Cables in a camera gimbal twist by up to 150° each way where they pass a joint. This part grips them beside the joint, so that neither twist nor pull reaches the plugs.
- Cables: one of 1.4 mm and two of 1 mm, side by side. Their plugs are already on, so they can't be threaded. One of the three places has only one of the thin cables.
- Seat, measured from its floor and centre line: 7 mm wide, 3.2 mm long along the cables, 2.1 mm deep, with R0.5 corners and a 0.3 mm chamfer at the mouth.
- At both ends of the seat, shoulders leave a passage 5.2 mm wide.
- Fitted by hand from the open side, and removable.
- -10 to 76 °C.
- 1,500 a year.

Plugs that are already fitted rule out closed holes, so the part is a comb. Three 0.2 mm slits run from its lower edge to holes of the cables' own diameters. It is slipped over the cables and pressed into the seat with the slits facing the floor, so they can't open again.

I cut it from 3 mm silicone sheet, which stays soft over the whole temperature range. It is 7.5 mm wide for a 7 mm seat. The 0.5 mm of squeeze nearly closes the three slits, 0.6 mm together, and so clamps the cables. In the place with only one thin cable, the outer 1 mm hole has none. Left empty, it would give way first, and its slit alone could take 0.2 of the 0.5 mm from the two cables. So there I fill it with a 3 mm piece of 1 mm silicone cord, which goes in through the slit like a cable before the comb is pressed in. One comb then serves all three places, and 500 of the 1,500 a year get the cord. The lower corners have 0.5 mm chamfers to start it into the seat.

The holes lie at 1.6, -0.3 and -1.8 mm from the centre. All three cables then stay within ±2.3 mm and pass between the shoulders, which hold the comb's ends against pull.

The part in FreeCAD (millimetres):

```python
"""Strain relief. A comb, which is put on the cables at their marks and pressed with them across into its seat. There its slits close on them, so that their twist ends here."""

import math

import FreeCAD as App
import Part
from FreeCAD import Vector

COVER_T = 1
CHANNEL_DEEP = 3.1
GRIP_W = 7
RELIEF_T, RELIEF_H, RELIEF_LEAD, RELIEF_SLIT, RELIEF_WAYS, RELIEF_WAY_H = 3, CHANNEL_DEEP - COVER_T, 0.5, 0.2, (1.6, -0.3, -1.8), 0.95
RELIEF_SQUEEZE = 0.5  # nearly closes the slits, and squeezes each cable by a sixth of a millimetre
RELIEF_W = GRIP_W + RELIEF_SQUEEZE
LEAD_D = 1
HARNESS_D = 1.4

# the comb's outline, along its underside from right to left, then back over the top
comb = []
start = Vector(RELIEF_W / 2 - RELIEF_LEAD, 0, 0)
last = start
for at, d in zip(RELIEF_WAYS, (HARNESS_D, LEAD_D, LEAD_D)):  # where the last hole has no cable, silicone cord fills it
    right, left = at + RELIEF_SLIT / 2, at - RELIEF_SLIT / 2
    slit_top = RELIEF_WAY_H - math.sqrt((d / 2) ** 2 - (RELIEF_SLIT / 2) ** 2)
    comb.append(Part.makePolygon([last, Vector(right, 0, 0), Vector(right, slit_top, 0)]))
    comb.append(Part.Arc(Vector(right, slit_top, 0), Vector(at, RELIEF_WAY_H + d / 2, 0), Vector(left, slit_top, 0)).toShape())
    comb.append(Part.makePolygon([Vector(left, slit_top, 0), Vector(left, 0, 0)]))
    last = Vector(left, 0, 0)
comb.append(Part.makePolygon([
    last,
    Vector(-RELIEF_W / 2 + RELIEF_LEAD, 0, 0),
    Vector(-RELIEF_W / 2, RELIEF_LEAD, 0),
    Vector(-RELIEF_W / 2, RELIEF_H, 0),
    Vector(RELIEF_W / 2, RELIEF_H, 0),
    Vector(RELIEF_W / 2, RELIEF_LEAD, 0),
    start,
]))

outline = Part.Wire([edge for piece in comb for edge in piece.Edges])
relief = Part.Face(outline).extrude(Vector(0, 0, RELIEF_T))

result = relief
Part.show(result)
```
